An animatronic head has a folded sheet muzzle that must hang from the head's central keel. Design the piece between them; 20 a year.

Datum: the muzzle's floor, on the centre line, at the rear face of the muzzle's upright flange. That flange is 15 mm wide and 10.5 mm high, with two M1.6 screws at x = ±4.5, 4 mm up. The keel is a 2 mm steel plate on the centre line. Its front edge meets the piece from behind between 5 and 12.5 mm up; above 12.5 mm it continues forward past the flange. The two are soldered.

The lip's spring loads the muzzle with up to 0.5 N vertically, 34 mm ahead. From 13.7 mm up, a servo stands 1.7 mm behind the datum face. An arm swings 8.5 mm to the left of centre.

The piece turns the keel's edge into a flat face that the muzzle can be screwed to. A plate across the keel is enough: mild steel, because it is soldered to a steel keel, and laser-cut flat.

It is 1.5 mm thick, which leaves 0.2 mm to the servo. Its width follows the flange at 15 mm and passes the swinging arm by 1 mm.

From 12.5 mm up to its top at 20.5 mm, a slot 2.2 mm wide straddles the keel. That gives 8 mm of solder seam on both sides and sets the plate square and at the right height. Below the slot it butts on the keel's front edge. A solder fillet behind the plate would fill the 0.2 mm to the servo, so from 13.7 mm up it is filed away before the servo goes in.

The lip's 0.5 N at 34 mm makes only 17 N mm, so stiffness is ample. Two 1.8 mm clearance holes take the M1.6 screws.

The part in CadQuery (millimetres):

```python
"""Face post."""

import cadquery as cq

THICK = 1.5
PLATE = 2
M16_FREE = 1.8
JAW_W = 15
JAW_TOP = 61.5
FACE_POST_TOP = 82
FACE_POST_SLOT = 74
JAW_SCREW_X = 4.5
JAW_SCREW_Z = 65.5
SIDES = (1, -1)

post = (
    cq.Workplane("XZ")
    .rect(JAW_W, 2 * (FACE_POST_TOP - JAW_TOP))
    .extrude(-THICK)
    .intersect(
        cq.Workplane("XY").box(JAW_W, THICK, FACE_POST_TOP - JAW_TOP, centered=(True, False, False))
    )
)
post = (
    cq.Workplane("XY")
    .box(JAW_W, THICK, FACE_POST_TOP - JAW_TOP, centered=(True, False, False))
    .cut(
        cq.Workplane("XY", origin=(0, 0, FACE_POST_SLOT - JAW_TOP))
        .box(PLATE + 0.2, THICK, FACE_POST_TOP, centered=(True, False, False))  # takes the keel
    )
    .cut(
        cq.Workplane("XZ")
        .pushPoints([(s * JAW_SCREW_X, JAW_SCREW_Z - JAW_TOP) for s in SIDES])
        .circle(M16_FREE / 2)
        .extrude(-THICK)
    )
)

result = post
```
